The round base of an indoor robot has a removable rear half, and this piece closes its top. Measure from the base's axis (y to the rear) and the floor. The wall below has an outside radius of 250 mm, is 3 mm thick and ends 237.7 mm up. Inside it, five bosses with tops at 242 mm take 4.2 mm screws at radius 235, at 98, 148, 180, 212 and 262 degrees from the front toward +x, the robot's left. A fixed hood stands up through the cover: its side walls have their outer faces at x = ±160 and run back to y = 179. From their foot an apron reaches out under the cover to x = ±170, with its top at 241.7 mm. Leads rise between the walls out to radius 212. A 70 × 44 mm tinted pane, its corners rounded to 10 mm to clear the apron, is bonded underneath, centred at radius 219 and 247 degrees, long side along the rim. A matching front cover meets this one at y = 0. A light trim strip is bonded on top. 600 a year.

This is a shallow half ring with a turned-down rim, which suits thermoforming at 600 a year: one simple form, then a router for the openings. The sheet is 3 mm ABS, so the cover lies on the bosses with its top at 245 mm.

The rim drops 6.5 mm and stops 0.8 mm above the wall, so it hides the joint without touching. Its top edge is rounded to 5 mm. The seam to the front cover is another 0.8 mm, shared by both.

The middle is open out to radius 220, and 2 mm outside the hood's walls. Two 8 mm slots follow these walls back to y = 183, so the cover slides off rearward with its half of the base. Only about 7 mm of material is left outside the slots' ends; this is the place to handle with care. The window is 60 × 34 mm, which gives the pane a 5 mm lap for glue. Screw holes are 4.5 mm.

The part in FreeCAD (millimetres):

```python
"""Rear cover. Its top is drawn at z = 0, which is 245 mm above the floor."""

import math
import FreeCAD as App
import Part
from FreeCAD import Vector

WALL = 3  # all formed covers
SEAM = 0.8  # between covers
CLEAR = {3: 3.4, 4: 4.5, 5: 5.5, 6: 6.6, 8: 9, 10: 11}  # clearance holes, ISO 273 medium
DRUM_R = 250
COVER_SKIRT, COVER_EDGE_R, COVER_OPEN_R, COVER_GAP, COVER_NOTCH = 6.5, 5, 220, 2, 8
PANE_AT = -113
PANE_R = 219
PANE = (60, 34)
DRUM_LUGS = {"front": (-82, -49, 0, 49, 82), "rear": (98, 148, 180, 212, 262)}
LUG_REACH = 12
HOOD_X = 160
HOOD_REAR = 179
CUT_FOOT = -WALL - 1
CUT_HEIGHT = WALL + 2


def polar(bearing, r):
    return r * math.sin(math.radians(bearing)), -r * math.cos(math.radians(bearing))


def panel(length, width, corner):
    box = Part.makeBox(length, width, CUT_HEIGHT, Vector(-length / 2, -width / 2, CUT_FOOT))
    return box.makeFillet(corner, [e for e in box.Edges if e.BoundBox.ZLength > WALL])


def cover_body(inset=0):
    """A flat-topped cone with a rounded top edge, or its parallel that lies inset further in."""
    slope = 0.5 / COVER_SKIRT
    foot_r = DRUM_R - inset * math.hypot(1, slope)
    height = COVER_SKIRT - inset
    body = Part.makeCone(foot_r, foot_r - slope * height, height, Vector(0, 0, -COVER_SKIRT))
    rim = [e for e in body.Edges if e.CenterOfMass.z > -inset - 0.01]
    return body.makeFillet(COVER_EDGE_R - inset, rim)


COVER_SCREWS = [polar(bearing, DRUM_R - WALL - LUG_REACH) for bearing in DRUM_LUGS["rear"]]


def cover_opening():
    """It closes round the hood. The two slots let the rear cover slide off past the hood's walls."""
    outer = HOOD_X + COVER_GAP
    inner = outer - COVER_NOTCH
    middle = outer - COVER_NOTCH / 2
    tip = HOOD_REAR + COVER_NOTCH / 2
    meet = math.sqrt(COVER_OPEN_R**2 - inner**2)  # where the slots leave the round edge

    def at(x, y):
        return Vector(x, y, CUT_FOOT)

    edges = [
        Part.LineSegment(at(-outer, 0), at(outer, 0)),
        Part.LineSegment(at(outer, 0), at(outer, HOOD_REAR)),
        Part.Arc(at(outer, HOOD_REAR), at(middle, tip), at(inner, HOOD_REAR)),
        Part.LineSegment(at(inner, HOOD_REAR), at(inner, meet)),
        Part.Arc(at(inner, meet), at(0, COVER_OPEN_R), at(-inner, meet)),
        Part.LineSegment(at(-inner, meet), at(-inner, HOOD_REAR)),
        Part.Arc(at(-inner, HOOD_REAR), at(-middle, tip), at(-outer, HOOD_REAR)),
        Part.LineSegment(at(-outer, HOOD_REAR), at(-outer, 0)),
    ]
    face = Part.Face(Part.Wire([e.toShape() for e in edges]))
    return face.extrude(Vector(0, 0, CUT_HEIGHT))


def cover_half():
    """The base's rounded top edge and flat top. Each half comes off with its half of the base."""
    cover = cover_body().cut(cover_body(WALL))
    rear = Part.makeBox(2 * DRUM_R + 20, DRUM_R + 10, COVER_SKIRT + 2,
                        Vector(-DRUM_R - 10, SEAM / 2, -COVER_SKIRT - 1))
    cover = cover.common(rear)
    cover = cover.cut(cover_opening())
    for x, y in COVER_SCREWS:
        cover = cover.cut(Part.makeCylinder(CLEAR[4] / 2, CUT_HEIGHT, Vector(x, y, CUT_FOOT)))
    return cover


pane = panel(*PANE, 4)
pane.translate(Vector(0, -PANE_R, 0))
pane.rotate(Vector(0, 0, 0), Vector(0, 0, 1), PANE_AT)

result = cover_half().cut(pane)
Part.show(result)
```
